Please design the axle for a stacker's load roller. The roller is 70 mm wide and turns on two 6204 bearings (20 mm bore, 14 mm wide), flush with its ends. Measured from the roller's middle, a steel link stands on each side from 36.25 to 46.25 mm, with a reamed 20 mm hole. The links are 40 mm high and may be drilled to suit.

The leg's inner walls are 48.5 mm from the middle and the axle mustn't touch them. It carries 4.3 kN, with knocks from floor joints, close to a wet-mopped floor. It may not turn or creep sideways in the links, and a fitter must be able to push it through both bearings by hand. We need 800 a year.

A plain pin does this. The load passes from bearing middles at 28 mm to link middles at 41.25 mm, so each end bends with 2150 N x 13.25 mm = 28 N m. On a 20 mm shaft that is 36 MPa, which C45 carries with room for knocks.

I turn it from bar to 19.96 mm at most, and 0.01 mm of zinc all round brings it to 19.98 mm over its whole length. A 6204's bore may be as small as 19.99 mm, so the plated axle still goes in by hand. With no shoulder it slides through links and bearings from either side, and 0.5 mm chamfers lead it in. At 92.5 mm long it ends flush with the links' outer faces, 2.25 mm clear of the leg on each side.

Two 4 mm cross holes, 41.25 mm from the middle, lie at mid-thickness of the links. A spring pin driven down through link and axle at each end holds it against both turning and sliding. There is hardly any bending there, so the holes cost no useful strength. Zinc plating keeps off rust from the wet floor.

The part in CadQuery (millimetres):

```python
"""Load axle. It lies along z from its end at z = 0, so the roller's middle is at z = 46.25; x is up in the truck."""

import cadquery as cq

SIDES = (1, -1)
LOAD_WIDE = 70
LOAD_SHIM = 1
ROLLER_PLAY = 0.5
LINK_T = 10
LINK_HIGH = 40
AXLE_PIN_D = 4
LINK_X = (LOAD_WIDE + ROLLER_PLAY) / 2 + LOAD_SHIM
BOGIE_WIDE, AXLE_PIN_X = 2 * (LINK_X + LINK_T), LINK_X + LINK_T / 2

LOAD_AXLE = [(0, 0), (9.5, 0), (9.99, 0.5), (9.99, BOGIE_WIDE - 0.5), (9.5, BOGIE_WIDE), (0, BOGIE_WIDE)]

pin_holes = (
    cq.Workplane("YZ", origin=(0, 0, BOGIE_WIDE / 2))
    .pushPoints([(0, s * AXLE_PIN_X) for s in SIDES])
    .circle(AXLE_PIN_D / 2)
    .extrude(LINK_HIGH / 2, both=True)
)

axle = (
    cq.Workplane("XZ")
    .polyline(LOAD_AXLE)
    .close()
    .revolve(360, (0, 0), (0, 1))
    .cut(pin_holes)
)

result = axle
```
